A wheeled test stand rests on two long base members, one on each side; 30 are needed a year. Measure from the front end. Underneath, castor plates 100 mm long are centred at 50, 745 and 1,600 mm, each with two M6 screws, 14 mm before and behind its middle and 12.5 mm to either side of the centreline. On top stand 50 mm square posts, centred at 745 and 1,675 mm, the rear one flush with the member's end. Their corner brackets have M6 holes at 807.5 and 1,612.5 mm. Crossbars 50 mm square meet the inner side at 965 and 1,675 mm, with bracket holes at 1,027.5 and 1,612.5 mm. All bracket holes lie 12.5 mm either side of the centreline. On an uneven floor the middle castor may hang free; take 680 N at the front post. The air is damp.

Posts and crossbars are 50 mm wide, and every screw lies 12.5 mm off the centreline. A stock 50 × 50 slotted profile with two slots to a face, 25 mm apart, puts a slot under each of those screws. It takes M6 slot nuts, so nothing is drilled and a bracket can still be shifted along the bar. The only work is two saw cuts, 1,700 mm apart, which is right for 30 a year.

With the middle castor off the floor, 680 N at 745 mm on a span from 50 to 1,600 mm bends the bar by 680 × 695 × 855 / 1,550 = 261 N m. The hollow section has a modulus near 9,000 mm³, so the stress is about 29 MPa, far below the yield of 6063-T6. Aluminium also stands the damp air.

The part in FreeCAD (millimetres):

```python
"""Rail."""

import FreeCAD as App
import Part
from FreeCAD import Vector

BAR, GRID = 50, 25
HALF, SLOT_AT = BAR / 2, GRID / 2
SLOT_W, SLOT_LIP, SLOT_DEEP = 6.5, 2.2, 8
RAIL_L = 1700
CORE_HOLE = 5.2


def bar_section():
    """The outline of the slotted profile, and its cross-shaped void."""
    flank = [(SLOT_W / 2, 0), (SLOT_W / 2, SLOT_LIP), (7, SLOT_LIP), (7, 3.8), (2.8, SLOT_DEEP)]
    slot = flank + [(-x, depth) for x, depth in flank[::-1]]
    face = [(HALF - 1.5, HALF), *((middle + x, HALF - depth) for middle in (SLOT_AT, -SLOT_AT) for x, depth in slot), (1.5 - HALF, HALF)]
    arm = [(8, 8), (8, 15.2), (3.2, 20), (3.2, HALF - SLOT_LIP), (-3.2, HALF - SLOT_LIP), (-3.2, 20), (-8, 15.2)]
    sections = []
    for quarter in (face, arm):
        points = []
        for _ in range(4):
            points += [Vector(x, y, 0) for x, y in quarter]
            quarter = [(-y, x) for x, y in quarter]
        sections.append(points)
    return sections


def make_bar(length):
    outline, void = (
        Part.Face(Part.makePolygon(points + points[:1])).extrude(Vector(0, 0, length))
        for points in bar_section()
    )
    holes = [
        Part.makeCylinder(CORE_HOLE / 2, length, Vector(x, y, 0))
        for x in (-GRID / 2, GRID / 2)
        for y in (-GRID / 2, GRID / 2)
    ]
    bar = outline.cut(void)
    for hole in holes:
        bar = bar.cut(hole)
    return bar


result = make_bar(RAIL_L)
Part.show(result)
```
